- Upper support for the two blade pivots of a folding drone propeller; a hub below supports their lower ends.
- Datum: the rotor's axis.
- Pivots: two screws with 6 mm shoulders, 43 mm either side of the axis, each with an M5 nut on top. The shoulders end 2.8 mm above the faces on which this part rests; the nuts must clamp the part, not the shoulders.
- Centre: an M3 screw, over a 9 mm spacer.
- Four hub screws lie below at 11 mm from both centre lines. A straight 2.5 mm key must reach them with the plate fitted.
- Load: 1.6 kN outward at each pivot, at 4,440 rpm.
- Rain and farm chemicals.
- 1,600 a year.

The two pulls are equal and opposite, so the plate is a simple tie between the pivots. That suits a flat part cut by laser from 3 mm sheet, with no tool to pay for. At 3 mm it stands 0.2 mm above the shoulders, so the nuts clamp it.

Its shape follows from the key. A plate as wide as its ends would reach 10 mm from the centre line and foul the key, so the middle narrows to 12 mm. Its edge then lies 6 mm from the centre line, and the key comes down at 11. Radii of 12 mm lead the load from the waist into the round ends, which are 20 mm across.

The weakest section is at the 3.4 mm centre hole: 1,600 N / (8.6 × 3 mm²) = 62 MPa. Allowing two and a half times that at the hole's edge gives 155 MPa, against a yield of 275 for 6061-T6.

The pivots must not shift, or the propeller loses its balance. Laser-cut holes are too rough for that, so the two pivot holes are drilled and reamed to 6.03 mm in a jig. Anodising guards against the spray.

The part in CadQuery (millimetres):

```python
"""Hub plate. Its waist leaves room for a key on the hub's screws."""

import cadquery as cq

M3_FREE = 3.4
PIN_D = 6
PIVOT_R = 43
HUB_PAD = 22
HUB_POST = 12
HUB_PLATE_T = 3
PIVOT_HOLE = PIN_D + 0.03
HUB_PIVOTS = [(-PIVOT_R, 0), (PIVOT_R, 0)]

plan = (
    cq.Sketch()
    .rect(2 * PIVOT_R, HUB_POST)
    .push(HUB_PIVOTS)
    .circle(HUB_PAD / 2 - 1)
    .reset()
    .clean()
    .vertices(
        cq.selectors.BoxSelector(
            (-PIVOT_R + 1, -HUB_POST, -1), (PIVOT_R - 1, HUB_POST, 1)
        )
    )
    .fillet(12)
    .reset()
    .circle(M3_FREE / 2, mode="s")
    .push(HUB_PIVOTS)
    .circle(PIVOT_HOLE / 2, mode="s")
    .reset()
)

result = cq.Workplane("XY").placeSketch(plan).extrude(HUB_PLATE_T)
```
